Hip and knee of a small robot leg each turn on one removable shaft. A printed fork has two cheeks, 3.8 mm thick and 15.4 mm apart, with a 6.5 mm hole in the far cheek and 5.5 mm in the near one, which has a ring 0.6 mm proud round its hole. Between them a tongue runs on two bushes of 6 mm bore, each 5 mm long and centred 4.5 mm either side of the middle. The shaft must turn with the fork. A ledge on the far cheek, 8 mm wide and 2 mm proud, lies 4.3 mm from the axis for that purpose.

The shaft also carries a disc magnet, 6 x 2.5 mm, magnetised across its diameter. The angle sensor's face is 4.5 mm outside the far cheek and wants a gap of about 1 mm. The load reaches 284 N, and 8 kV electrodes are close by. Six a year.

The magnet and the high voltage rule out steel: a steel head would shunt the magnet's field, and the shaft would be a conductor. Acetal is strong enough. Each bush takes 142 N, 5.1 mm from the middle of its cheek, which bends the 5.92 mm journal to about 36 MPa.

The shaft is stepped: 5.56 mm in the near cheek, 5.92 mm in the bushes and 6.56 mm in the far cheek. So it slides through from the far side and presses into both cheeks only over the last few millimetres. The journal runs with 0.08 mm of play.

The head is 10 mm across and 3.5 mm high, which leaves 1 mm to the sensor. A cup of 5.9 mm grips the magnet. The press seats turn the shaft with the fork. Should they slacken, a flat 4.2 mm from the axis meets the ledge after 0.1 mm of play, so the magnet can creep round and falsify the angle by 2.2 degrees either way, but no further. If the reading at a joint's stop has moved, the seats have slackened. A new zero alone won't hold, as the loose shaft can still turn by up to 4.4 degrees from one end of its play to the other. It must be replaced by one with seats turned 0.06 mm larger than the holes then measure, and the sensor zeroed after that. A groove just outside the near cheek's ring takes a 4 mm E-clip. All but the flat is lathe work.

The part in CadQuery (millimetres):

```python
"""Joint shaft."""

import cadquery as cq

LEAD_IN, EDGE_BREAK = 0.5, 0.3
FORK_W = 23
FORK_GAP = 15.4
RING_H = 0.6
SHAFT_D, SHAFT_PLAY, SHAFT_SEATS, SHAFT_TIGHT = 6, 0.08, (6.5, 5.5), 0.06  # the journal, and the seats in the far and the near cheek
SHAFT_HEAD_D = 10
SHAFT_HEAD_L = 3.5
SHAFT_FLAT = 4.2
CLIP, CLIP_GROOVE_W, SHAFT_END = (4, 9, 0.7), 0.8, 1.2  # DIN 6799: groove, outside, thickness
MAGNET_CUP = 5.9
MAGNET_L = 2.5


def turned(points):
    """Revolves an outline of (radius, height) points."""
    return cq.Workplane("XZ").polyline(points).close().revolve(360, (0, 0, 0), (0, 1, 0))


CLIP_Z = -FORK_W - RING_H
SHAFT_L = SHAFT_END + CLIP_GROOVE_W - CLIP_Z


def shaft_profile():
    """(diameter, z) from the tip to the head's underside, which is z = 0: a press seat for each cheek, and between them the journal, with the running clearance off it."""
    far, near = (d + SHAFT_TIGHT for d in SHAFT_SEATS)
    journal, cheek = SHAFT_D - SHAFT_PLAY, (FORK_W - FORK_GAP) / 2
    step, tip = cheek - FORK_W + SHAFT_PLAY, near - 2 * LEAD_IN
    return [(tip, -SHAFT_L), (near, LEAD_IN - SHAFT_L), (near, step), (journal, step + EDGE_BREAK), (journal, -cheek), (far, LEAD_IN - cheek), (far, 0), (SHAFT_HEAD_D, 0)]


head = SHAFT_HEAD_D / 2
shaft = turned([(0, -SHAFT_L), *[(d / 2, z) for d, z in shaft_profile()], (head, SHAFT_HEAD_L - EDGE_BREAK), (head - EDGE_BREAK, SHAFT_HEAD_L), (0, SHAFT_HEAD_L)])
clip_groove = turned([(CLIP[0] / 2, CLIP_Z - CLIP_GROOVE_W), (head, CLIP_Z - CLIP_GROOVE_W), (head, CLIP_Z), (CLIP[0] / 2, CLIP_Z)])
flat = (
    cq.Workplane("XY")
    .box(SHAFT_HEAD_D, SHAFT_HEAD_D, SHAFT_HEAD_L, centered=(True, False, False))
    .translate((0, SHAFT_FLAT, 0))
)

result = (
    shaft
    .cut(clip_groove)
    .faces(">Z").workplane(origin=(0, 0, 0))
    .hole(MAGNET_CUP, MAGNET_L)
    .cut(flat)
)
```
